- Last-resort stop of a robot joint, used if the controller fails. In a crash at speed it should bend and be replaced, and the cast housing should survive.
- Datum: the housing's face. The hole is blind, 19.97 mm in diameter and 28 mm deep, with a small lead-in.
- A polyurethane bush, 20.1 mm bore and 40 mm long, slips over the free part from 1 mm above the face.
- The other link strikes the bush. That of the strongest joint has a rounded flank and meets only the bush's outer half, so the force acts about 33 mm above the face.
- Three of a robot's four pins sit in ductile iron. The fourth sits in the elbow, in a 40 mm boss of cast aluminium A356 that stands out about 33 mm. There the joint pushes with 600 N·m. The force passes about 56 mm from its axis, so it is 10.7 kN, about 25 mm above the face.
- Load: the strongest joint pushes with 1,400 N·m. The pin stands at 135 mm radius, but the flank meets it aslant and pushes square to itself, so the force passes only about 76 mm from the axis and is 18.4 kN. This alone must not bend it.
- 120 a year.

The pin has to stand the motor's full push but give way to a moving arm. At the housing's face the push makes 18.4 kN × 33 mm = 607 N·m. A 20 mm round bar with a 10.2 mm bore has a section modulus of 732 mm³, so it sees 829 MPa. Quenched and tempered as usual, 42CrMo4 is only sure to stand 750 MPa in this size, which is too little. The pin must be tempered to yield at 900 to 1,000 MPa. In a crash at speed it still bends before it breaks. That takes up to 35 kN, which puts about 340 MPa on the root of an iron boss, and ductile iron breaks at 400 MPa or more.

In the elbow the housing does not survive a crash with this pin. To bend right over, the pin needs up to 1,000 MPa × 1,156 mm³ = 1,156 N·m, or 46.2 kN at 25 mm. At the bottom of the hole that puts 46.2 kN × 53 mm = 2,449 N·m on the boss. With a section modulus of about 7,000 mm³ it sees 350 MPa, and A356 breaks at about 230 MPa even when hardened. A softer pin is no way out: the push there makes 268 N·m and 366 MPa, and S235 yields at 225 MPa, S355 at 345 MPa. C45, quenched and tempered, stands 430 MPa, but it hardens to 650 MPa or more as it bends. That takes 30 kN and puts 228 MPa on the boss, which yields at about 165 MPa even when hardened. So the elbow's designer is asked to make the boss 55 mm instead of 40, for which there is room beside the reducer, and to have the casting hardened (T6). With about 18,000 mm³ the boss then sees 136 MPa, and A356-T6 yields at 165 MPa or more. The 20% between them covers this pin's own hardening. Until that is done, a crash there can break the elbow.

It is a plain pin, turned from bar, drilled right through, parted off and faced. Of its 70 mm, 28 mm are pressed into the hole with 0.03 mm of interference. The other 42 mm carry the bush and end 1 mm beyond it.

The pressed end tapers by 1 mm over 2 mm, so that it starts straight. The outer end has a 1 mm chamfer for the bush. There is no shoulder or thread.

A solid pin shuts air into the blind hole, and a bent one leaves nothing to draw it by. So a 10.2 mm bore runs right through. The bore lets the air out, and a bent pin can be sawn off at the face, its stub tapped M12 and drawn with a screw. It raises the stress at the face by 7%, from 774 to 829 MPa, which the pin stands when tempered to 900 MPa or more.

CAD program (OpenSCAD, mm):

```openscad
// Stop pin. z = 0 is its pressed end, 28 mm below the housing's face; the free end points up.

$fn = 96;

STOP_PIN_D = 20;
STOP_PIN_L = 70;
STOP_PIN_BORE = 10.2;  // lets the air out of the blind hole; the stub of a bent pin is tapped M12 and drawn by it

STOP_PIN_PROFILE = [
    [STOP_PIN_BORE / 2, 0],
    [STOP_PIN_D / 2 - 1, 0],
    [STOP_PIN_D / 2, 2],
    [STOP_PIN_D / 2, STOP_PIN_L - 1],
    [STOP_PIN_D / 2 - 1, STOP_PIN_L],
    [STOP_PIN_BORE / 2, STOP_PIN_L]
];

// A profile [r, z] revolved about z.
module turned(profile) {
    rotate_extrude()
        polygon(profile);
}

turned(STOP_PIN_PROFILE);
```
